Straps hold a drone's two battery packs down on a tray. This part keeps them from shooting out forward or backward; one sits at each end.

Datum: the tray's top face and centre.
- Packs: side by side, 150 mm wide together, ends at y = ±97.5, undersides 1 mm above the tray, lower edges rounded by 4 mm.
- To remove a pack, the crew lifts it 10 mm and slides it over the part at the tail.
- Two M4 screws at x = ±45, y = ±109 pass through this part and the tray. Each has a 12 mm washer, 1 mm thick, and a 2.2 mm head. Their places vary by 1.1 mm.
- Nothing may scratch the packs' thin film.
- Load: 3.9 kg at 3 g in a bad landing, 115 N.
- Damp, some pesticide.
- 600 a year.

Height is the main choice. The stop has to rise past the packs' 4 mm edge radius, yet clear a pack lifted by 10 mm. At 8 mm, less its chamfer, it meets 2.5 mm of flat end face, and it leaves 3 mm when the pack slides over.

It is a bar of 110 x 20 mm that covers 55 mm of each pack's width and stands 1.5 mm from their ends, so they drop in easily. Spread over the two packs, 115 N is a light load for acetal, which is also smooth enough for the film. At 600 a year I mill it from sheet.

The screw heads are sunk in 14.5 mm recesses with a 3 mm floor. Washer and head end 1.8 mm below the top, out of the packs' way. These recesses and the 6.5 mm holes both allow 1.25 mm of shift, more than the screws need. The upper edges are chamfered by 0.5 mm and the corners rounded by 5 mm.

The model, in CadQuery:

```python
"""Pack stop. One lies before the packs and one behind them; the tray's screws are sunk in them.

The origin is the middle of the stop's underside, which lies on the tray's top face at y = 109 or -109 from the tray's centre.
"""

import cadquery as cq

SIDES = (1, -1)
LEAD_IN = 0.5
TRAY_HOLE = 6.5
PACK_STOP_SIZE = (110, 20, 8)
PACK_STOP_X = 45
PACK_STOP_FLOOR = 3
PACK_STOP_SINK_D = 14.5

PACK_STOP_HOLES = [(s * PACK_STOP_X, 0) for s in SIDES]

length, width, height = PACK_STOP_SIZE
stop = (
    cq.Workplane("XY")
    .box(length, width, height, centered=(True, True, False))
    .edges("|Z")
    .fillet(5)
    .faces(">Z")
    .edges()
    .chamfer(LEAD_IN)
    .faces(">Z")
    .workplane(origin=(0, 0, height))
    .pushPoints(PACK_STOP_HOLES)
    .cboreHole(TRAY_HOLE, PACK_STOP_SINK_D, height - PACK_STOP_FLOOR)
)

result = stop
```
